- Levers open one side of a split spring band that grips a microphone; a second handle does the other side.
- Datum: band's centre and mid-height, with 0° opposite the split.
- Band: Ø48.2 outside. Its end curls into an eye of Ø2.2 bore and 13 mm height, centred at radius 25.2 mm and 166°. The handle hinges there.
- Two tabs of the band press on the handle 11 mm above and below mid-height.
- Rivet heads at 135°, 12.5 mm above and below mid-height, reach a radius of 26.3 mm.
- A fixed ring, Ø86 to Ø96 and 6 mm high, surrounds the band. The fingers work outside it. At rest the handle must clear it by 5 mm in every direction.
- Load: 40 N of squeeze at the outer end.
- 40,000 a year.

A single bent wire can be hinge, lever and finger grip at once. Its two ends, 2 mm apart, spring into the eye from above and below.

From there the legs bow out over the rivet heads on a 10 mm bend, touch the band at 108°, and run straight for 49 mm. That contact is the fulcrum. The hinge lies about 25 mm from it, so the lever gains two to one.

The legs run 11 mm above and below mid-height, where the tabs press, and pass the ring with 7 mm to spare. The end stands 6 mm outside it.

Each Ø2 leg bends with 40 × 49 / 2 = 980 N·mm at the fulcrum, or 1,250 MPa. Mild steel would stay bent, so this must be spring wire. The tight bends have a radius of two diameters.

The part in CadQuery (millimetres):

```python
"""Handle."""

import cadquery as cq
from math import cos, radians, sin, tan

BAND_BORE = 47
BAND_T = 0.6
BAND_ARC = 163
BAND_FLAT = 1.5
CURL_R = 1.1
BAND_R = BAND_BORE / 2 + BAND_T
WIRE_D, WIRE_BEND, HANDLE_H, HANDLE_REACH = 2, 4, 22, 49
FULCRUM_ANGLE, HANDLE_KNEE, PIN_GAP = 108, 10, 2


def polar(r, angle, z=0):
    return cq.Vector(r * cos(radians(angle)), r * sin(radians(angle)), z)


CURL_AT = polar(BAND_R + CURL_R, BAND_ARC) + polar(BAND_FLAT, BAND_ARC + 90)
FULCRUM = polar(BAND_R + WIRE_D / 2, FULCRUM_ANGLE)


def handle_corners():
    """Corners of the wire from end to end, and the bend radius at each."""
    along = polar(1, FULCRUM_ANGLE + 90)
    knee = FULCRUM + along * ((CURL_AT - FULCRUM).dot(CURL_AT) / along.dot(CURL_AT))
    tip, up = FULCRUM + polar(HANDLE_REACH, FULCRUM_ANGLE - 90), cq.Vector(0, 0, HANDLE_H / 2)
    half = [CURL_AT + cq.Vector(0, 0, PIN_GAP / 2), CURL_AT + up, knee + up, tip + up]
    return half + [cq.Vector(p.x, p.y, -p.z) for p in half[::-1]], [WIRE_BEND, HANDLE_KNEE, WIRE_BEND, WIRE_BEND, HANDLE_KNEE, WIRE_BEND]


def wire(corners, radii, d):
    """Round stock along straights between corners, with a bend at each."""
    edges = []
    start = corners[0]
    for before, corner, after, radius in zip(corners, corners[1:], corners[2:], radii):
        a, b = (corner - before).normalized(), (after - corner).normalized()
        back = radius * tan(a.getAngle(b) / 2)
        bend = corner - a * back
        edges.append(cq.Edge.makeLine(start, bend))
        start = corner + b * back
        edges.append(cq.Edge.makeTangentArc(bend, a, start))
    edges.append(cq.Edge.makeLine(start, corners[-1]))
    path = cq.Wire.assembleEdges(edges)
    plane = cq.Plane(origin=corners[0], normal=corners[1] - corners[0])
    return cq.Workplane(plane).circle(d / 2).sweep(path)


result = wire(*handle_corners(), WIRE_D)
```
